When the high-pressure side of a gas panel is vented, silane at up to 14.7 MPa rushes into a vent header meant for low pressure. This part sits in the line just after the vent valve and throttles it.

- Place: a straight gap of 24 mm between the valve block's weld stub and the vent tube, both 6.35 outside with a bore of about 4.3. Orbital welds at both ends.
- Flow: about 4 g/s of silane at most from full pressure, so that the header stays under 0.6 MPa absolute.
- Full pressure may stand on one side with none on the other.
- It must not be possible to leave it out or swap it during service.
- Silane, ammonia and nitrogen; clean, no loose particles.
- Needed: 400 a year, two for each cabinet.

A fixed 0.25 mm hole does this job without moving parts; I estimate that it passes at most 4 g/s, to be tested. The body is turned from 316L, like the tubes it is welded to, and electropolished. Being welded in, it cannot be forgotten or exchanged for a wider one.

The 4.3 mm bore runs through from both ends and leaves a web 0.8 thick with the 0.25 hole in it. The web has to bear the full pressure on one side: as a disc clamped at its edge, 0.75 x 14.7 x (2.15/0.8)² = 80 MPa, which 316L stands well. A thicker web would only make the fine hole harder to produce; it is already three times as long as it is wide.

The web lies 3.5 mm from the inlet end, so the fine tool has only a short way to reach.

Both ends are plain 6.35 stubs, 6 long, for the welding head. The middle is 10 in diameter and 12 long, with small chamfers.

The model, in OpenSCAD:

```openscad
// Vent restrictor.

$fn = 96;

TUBE_D = 6.35;
STUB = 6;
RESTRICTOR_D = 10;
RESTRICTOR_L = 24;
ORIFICE = [0.25, 0.8];  // diameter, length
ORIFICE_Z = 3.5;
PASSAGE = 4.3;
BEVEL = 0.5;

eps = 0.01;

d = ORIFICE[0];
length = ORIFICE[1];

module body() {
    rotate_extrude()
        polygon([
            [0, 0],
            [TUBE_D / 2, 0],
            [TUBE_D / 2, STUB],
            [RESTRICTOR_D / 2 - BEVEL, STUB],
            [RESTRICTOR_D / 2, STUB + BEVEL],
            [RESTRICTOR_D / 2, RESTRICTOR_L - STUB - BEVEL],
            [RESTRICTOR_D / 2 - BEVEL, RESTRICTOR_L - STUB],
            [TUBE_D / 2, RESTRICTOR_L - STUB],
            [TUBE_D / 2, RESTRICTOR_L],
            [0, RESTRICTOR_L]
        ]);
}

// A bore of diameter d from z up to top.
module bored(d, z, top) {
    translate([0, 0, z])
        cylinder(d = d, h = top - z);
}

module restrictor() {
    difference() {
        body();
        bored(PASSAGE, -eps, ORIFICE_Z);
        bored(d, ORIFICE_Z - eps, ORIFICE_Z + length + eps);
        bored(PASSAGE, ORIFICE_Z + length, RESTRICTOR_L + eps);
    }
}

restrictor();
```
